- Body-side wall of a track unit; two a year, one pattern for left and right.
- Datum: swing axis, x forward.
- Outside: swing flange, 60 spigot, eight M8 on 80; 370 N·m peak.
- Rear wheel hub at x −230: 86 pilot, 2 long, six M4 on 70.
- Front hub at x 230: 68 tube, 116 flange inside, eight M5 on 104. It moves 1 forward and 3 back for tension, and 12 back for belt fitting.
- Edge ring: inner radius 85 round each wheel centre, 95 at the middle. Its flange, 3 thick, reaches 14 further in behind the plate. M3 threads at (±263, ±70.7), (−307, ±10.9).
- Spacers: M4 at x ±96, ±105, ±114, y ±82.
- Inside: battery 46 × 116 at x 75, strap screws M4 at y ±70; board at x −88, M3 on 34 × 72; eared boxes at (−22, 62), (33, 62), (0, −62), M3 40 apart along x. The last box is on the right unit only.
- Mud outside.

The swing joint decides the strength: 370 N·m on eight M8 screws at 40 mm radius is 1.16 kN each. An 8 mm aluminium plate carries that and can be milled in one piece with every seat.

The edge is stepped. The outer 5 mm runs out to the ring, and the inner 3 mm stops short so that the ring's flange tucks behind and the joint closes flush.

The front hub sits in a slot that allows 1 mm forward and 12 mm back. Only its top and bottom screws have slots that long; the other six have 4 mm of travel for tension and are taken out when the belt is fitted. That saves metal round the hub. The hub's flange covers the slots from inside, but not over the whole travel: at 1 mm forward the rear screw's slot, and at 3 mm back the front screw's, reaches 0.75 mm past it and would let mud in. So these two screws have large washers, 15 × 1.2, under their heads. A slot's end is never more than 4 + 2.75 = 6.75 mm from its screw's axis, and the washer reaches 7.5, so it covers the slot from outside at every setting. M5 × 16 screws still reach 6.8 mm into the flange.

The battery stands in a recess 2 mm deep, so its strap needn't hold it sideways. The rear is left closed against mud. Equipment threads go right through and are sealed by their screws. On the left unit, which has no box at (0, −62), two M3 × 8 button screws on sealant shut its holes.

CAD program (CadQuery, mm):

```python
"""Inner plate. The origin is on the swing axis, in the track unit's middle plane; z points to the body, with the inside face at 72 and the outside at 80."""

import math
import cadquery as cq

LEAD_IN = 0.5
SLIP = 0.1
METRIC = {
    2: (0.4, 2.4, 4.4, 3.8, 1.5),
    2.5: (0.45, 2.9, 5, 4.5, 2),
    3: (0.5, 3.4, 6.5, 5.5, 2.5),
    4: (0.7, 4.5, 8, 7, 3),
    5: (0.8, 5.5, 10, 8.5, 4),
    6: (1, 6.6, 11, 10, 5),
    8: (1.25, 9, 15, 13, 6),
}
CRAWLER_HALF = 80
HALF_BASE = 230  # swing axis to each wheel
BULGE = 10  # of the outline at the swing axis
PLATE_T = 8
PLATE_IN = CRAWLER_HALF - PLATE_T
RIM_R = 93
RIM_WIDTH = 8
LAP_WIDTH, LAP_T = 14, 3  # the rim's flange behind the plate
RIM_SCREW_R, RIM_SCREW_ANGLE, TIP_SCREW_ANGLE = 78, 65, 8
SPACER_X, SPACER_Y, SPACER_SCREW_PITCH = 105, 82, 9  # of its middle screw
HUB_SHOULDER_D, HUB_PILOT, HUB_SCREW_PCD = 86, 2, 70
HOLLOW_OD = 68
HOLLOW_SCREW_PCD = 104
SLACKEN, TIGHTEN, FITTING = 3, 1, 12
BOARD_HOLES = (72, 34)
TRACK_PACK, TRACK_PACK_X, TRACK_PACK_SEAT = (46, 116, 92), 75, 2
STRAP_SCREW_Y = 70
TRACK_BOARD_X, TRACK_RELAY_AT, TRACK_FUSE_AT, SENSOR_AT = -88, (-22, 62), (33, 62), (0, -62)
EAR_PITCH = 40
SWING_OUT_PCD, SWING_OUT_M, SWING_OUT_COUNT = 80, 8, 8
SWING_SPIGOT_D = 60


def sin(degrees):
    return math.sin(math.radians(degrees))


def cos(degrees):
    return math.cos(math.radians(degrees))


def circle_of(pcd, count, start=0.0, centre=(0, 0)):
    return [(centre[0] + pcd / 2 * cos(start + 360 * k / count), centre[1] + pcd / 2 * sin(start + 360 * k / count)) for k in range(count)]


def corners(length, width, centre=(0, 0)):
    return [(centre[0] + x * length / 2, centre[1] + y * width / 2) for x in (-1, 1) for y in (-1, 1)]


SPACER_SCREWS = [(x + k * SPACER_SCREW_PITCH, y) for x, y in corners(2 * SPACER_X, 2 * SPACER_Y) for k in (-1, 0, 1)]
RIM_SCREWS = corners(2 * (HALF_BASE + RIM_SCREW_R * cos(RIM_SCREW_ANGLE)), 2 * RIM_SCREW_R * sin(RIM_SCREW_ANGLE))
RIM_SCREWS += [(-HALF_BASE - RIM_SCREW_R * cos(TIP_SCREW_ANGLE), side * RIM_SCREW_R * sin(TIP_SCREW_ANGLE)) for side in (-1, 1)]
HOLLOW_SCREWS = circle_of(HOLLOW_SCREW_PCD, 8, centre=(HALF_BASE, 0))
HUB_SCREWS = circle_of(HUB_SCREW_PCD, 6, 30, (-HALF_BASE, 0))
STRAP_SCREWS = [(TRACK_PACK_X, -STRAP_SCREW_Y), (TRACK_PACK_X, STRAP_SCREW_Y)]
BOARD_SCREWS = corners(BOARD_HOLES[1], BOARD_HOLES[0], (TRACK_BOARD_X, 0))
EAR_SCREWS = [(x + side * EAR_PITCH / 2, y) for x, y in (TRACK_RELAY_AT, TRACK_FUSE_AT, SENSOR_AT) for side in (-1, 1)]


def oval(radius, z=0.0):
    """The crawler's outline at that radius about its wheels."""
    middle = radius + BULGE
    nx = BULGE / HALF_BASE  # normal of the straight flanks
    ny = math.sqrt(1 - nx**2)
    x, y = HALF_BASE + radius * nx, radius * ny
    mx, my = middle * nx, middle * ny
    return (
        cq.Workplane("XY", origin=(0, 0, z))
        .moveTo(x, -y)
        .threePointArc((HALF_BASE + radius, 0), (x, y))
        .lineTo(mx, my)
        .threePointArc((0, middle), (-mx, my))
        .lineTo(-x, y)
        .threePointArc((-HALF_BASE - radius, 0), (-x, -y))
        .lineTo(-mx, -my)
        .threePointArc((0, -middle), (mx, -my))
        .close()
    )


# Outline, with the rebate for the edge ring
plate = oval(RIM_R - RIM_WIDTH - SLIP, PLATE_IN + LAP_T).extrude(PLATE_T - LAP_T)
plate = plate.union(oval(RIM_R - RIM_WIDTH - LAP_WIDTH - 2 * SLIP, PLATE_IN).extrude(LAP_T))

# Holes for the ring's screws and the spacers', and slots for the front hub
plate = (
    plate.copyWorkplane(cq.Workplane("XY", origin=(0, 0, CRAWLER_HALF)))
    .pushPoints(SPACER_SCREWS)
    .hole(METRIC[4][1], PLATE_T)
    .pushPoints(RIM_SCREWS)
    .hole(METRIC[3][1], PLATE_T)
    .pushPoints([(HALF_BASE + (TIGHTEN - FITTING) / 2, 0)])
    .slot2D(FITTING + TIGHTEN + HOLLOW_OD, HOLLOW_OD)
    .cutBlind(-PLATE_T)
)
for x, y in HOLLOW_SCREWS:  # washers of 15 cover the front and rear slots from outside
    back = FITTING if abs(x - HALF_BASE) < 1 else SLACKEN
    plate = (
        plate.pushPoints([(x + (TIGHTEN - back) / 2, y)])
        .slot2D(back + TIGHTEN + METRIC[5][1], METRIC[5][1])
        .cutBlind(-PLATE_T)
    )

# Seat of the rear hub, a bore with a lead-in
hub_at = cq.Vector(-HALF_BASE, 0, PLATE_IN)
plate = plate.cut(cq.Workplane("XY", origin=hub_at.toTuple()).circle(HUB_SHOULDER_D / 2).extrude(HUB_PILOT))
plate = plate.cut(
    cq.Workplane(obj=cq.Solid.makeCone(HUB_SHOULDER_D / 2 + LEAD_IN, HUB_SHOULDER_D / 2, LEAD_IN, hub_at, cq.Vector(0, 0, 1)))
)

# seat of the pack
pack_seat = (
    cq.Workplane("XY", origin=(TRACK_PACK_X, 0, PLATE_IN))
    .box(TRACK_PACK[0] + 0.6, TRACK_PACK[1] + 0.6, TRACK_PACK_SEAT, centered=(True, True, False))
    .edges("|Z")
    .fillet(11)
)
plate = plate.cut(pack_seat)

# Hub screws, swing drive, and tapped holes for the strap, board, relay, fuse and sensor
plate = (
    plate.copyWorkplane(cq.Workplane("XY", origin=(0, 0, CRAWLER_HALF)))
    .pushPoints(HUB_SCREWS)
    .hole(METRIC[4][1], PLATE_T)
    .pushPoints([(0, 0)])
    .cskHole(SWING_SPIGOT_D, SWING_SPIGOT_D + 2 * LEAD_IN, 90, PLATE_T)
    .pushPoints(circle_of(SWING_OUT_PCD, SWING_OUT_COUNT))
    .hole(METRIC[SWING_OUT_M][1], PLATE_T)
    .pushPoints(STRAP_SCREWS)
    .hole(4, PLATE_T)
    .pushPoints(BOARD_SCREWS + EAR_SCREWS)
    .hole(3, PLATE_T)
)

result = plate
```
